Sixty of these a year close the ends of a hollow beam, 106 wide and 82 high, and carry a hand-cranked lead screw that pushes outward with up to 600 N; the same piece must serve both ends, in paper dust. From the middle of the beam's underside, the beam's end has M5 threads 12 deep at ±46 across, 8 and 26 up; the screw's axis is 62 up, with a 10 x 26 x 8 bearing whose inner side lies 16 inside the beam; two rubber buffers with M4 x 10 studs face inward at ±35, 67 up; and a cover strip rests 79 up, held by M4 screws at ±17, 8 in from the beam's end. Outside, a 10 mm shaft drives a counter with a 27 mm hub, kept from turning by a 3 mm pin 9 mm beside the axis, and the handwheel's hub starts 83 from the beam's end.

Bearing, buffers and strip all need places inside the beam, while the bolts come from outside. One milled block of 6061 does both: a 110 x 98 x 55 mm body, and a tongue 48 wide that reaches 16 mm into the beam.

The bearing's seat opens at the tongue's end. Its floor lies on the outer side, so the screw's outward push goes straight into metal. A 22 mm relief behind it keeps the inner ring free, and an 11 mm bore lets the shaft through. The tongue's top, 79 up, is the strip's seat and takes its two M4 threads.

The body is 55 long because the counter's 27 mm hub then ends 1 mm short of the handwheel. Counterbores 25 deep leave 30 mm under the heads, so M5 x 40 screws enter the beam by 10. The body stands 2 mm proud of each side of the beam and hides its sawn edge.

CAD program (CadQuery, mm):

```python
"""End housing. z runs into the beam, y upward."""

import cadquery as cq

PITCH = {3: 0.5, 4: 0.7, 5: 0.8, 6: 1, 8: 1.25, 10: 1.5, 12: 1.75, 9.73: 0.907}  # ISO 261; 9.73 is G1/8
CLEAR = {3: 3.4, 4: 4.5, 5: 5.5, 6: 6.6, 8: 9}  # ISO 273
SINK = {4: 7.5, 5: 9.5, 6: 11, 8: 14.5}  # counterbores for ISO 4762
BEARING = {6000: (10, 15.1, 26, 8), 6002: (15, 20.4, 32, 9), 3201: (12, 18, 32, 15.9), "6x17": (6, 10, 17, 9)}  # bore, inner ring, outside, width
LEAD = 0.5  # lead-in chamfer
N7, M7 = 0.02, 0.01  # by how much a bearing's seat is smaller than its ring; the small bearings have less play to lose
SEAT = {size: ring[2] - (N7 if ring[2] > 30 else M7) for size, ring in BEARING.items()}
BEAM_H = 82
BEAM_PORTS = [(y, z) for y in (-46, 46) for z in (8, 26)]
HOUSING_L, HOUSING_W, HOUSING_H, HOUSING_SINK = 55, 110, 98, 25
TONGUE_L = 16
TONGUE_W = 48
STRIP_T = 3
STRIP_HOLES = 17
TRAVERSE_Z = 62  # the lead screw over the beam's underside
BUFFER_Y = 35
BUFFER_Z = 67
COUNTER_PIN = 9


def tapped(body, face, points, d, depth):
    """A blind thread, with its tap drill two pitches deeper."""
    drill = round(d - PITCH[d] + 0.01, 1)
    body = body.copyWorkplane(face).pushPoints(points).hole(d, depth)
    return body.copyWorkplane(face).pushPoints(points).hole(drill, depth + 2 * PITCH[d])


STRIP_Z = BEAM_H - STRIP_T

width = BEARING[6000][3]
tongue = (
    cq.Workplane("XY", origin=(0, TRAVERSE_Z, 0))
    .rect(TONGUE_W, 2 * (STRIP_Z - TRAVERSE_Z))
    .extrude(TONGUE_L)
    .edges("|Z")
    .fillet(2)
)
housing = (
    cq.Workplane("XY", origin=(0, HOUSING_H / 2, 0))
    .rect(HOUSING_W, HOUSING_H)
    .extrude(-HOUSING_L)
    .edges("|Z")
    .fillet(4)
    .union(tongue)
)

front = cq.Workplane("XY", origin=(0, TRAVERSE_Z, TONGUE_L))
housing = (
    housing.copyWorkplane(front)
    .hole(SEAT[6000], width)
    .faces(">Z")
    .edges(cq.selectors.RadiusNthSelector(-1))
    .chamfer(LEAD)
    .copyWorkplane(front)
    .hole(22, width + 2)
    .copyWorkplane(front)
    .hole(11, TONGUE_L + HOUSING_L)
)

housing = tapped(housing, cq.Workplane("XY"), [(-BUFFER_Y, BUFFER_Z), (BUFFER_Y, BUFFER_Z)], 4, 11.5)

back = cq.Workplane("XY", origin=(0, 0, -HOUSING_L))
housing = (
    housing.copyWorkplane(back)
    .pushPoints(BEAM_PORTS)
    .circle(CLEAR[5] / 2)
    .cutBlind(HOUSING_L)
    .copyWorkplane(back)
    .pushPoints(BEAM_PORTS)
    .circle(SINK[5] / 2)
    .cutBlind(HOUSING_SINK)
    .copyWorkplane(back)
    .center(COUNTER_PIN, TRAVERSE_Z)
    .circle(3 / 2)
    .cutBlind(6)
)

top = cq.Workplane("ZX", origin=(0, STRIP_Z, 0))
housing = tapped(housing, top, [(TONGUE_L / 2, -STRIP_HOLES), (TONGUE_L / 2, STRIP_HOLES)], 4, 8.5)

result = housing
```
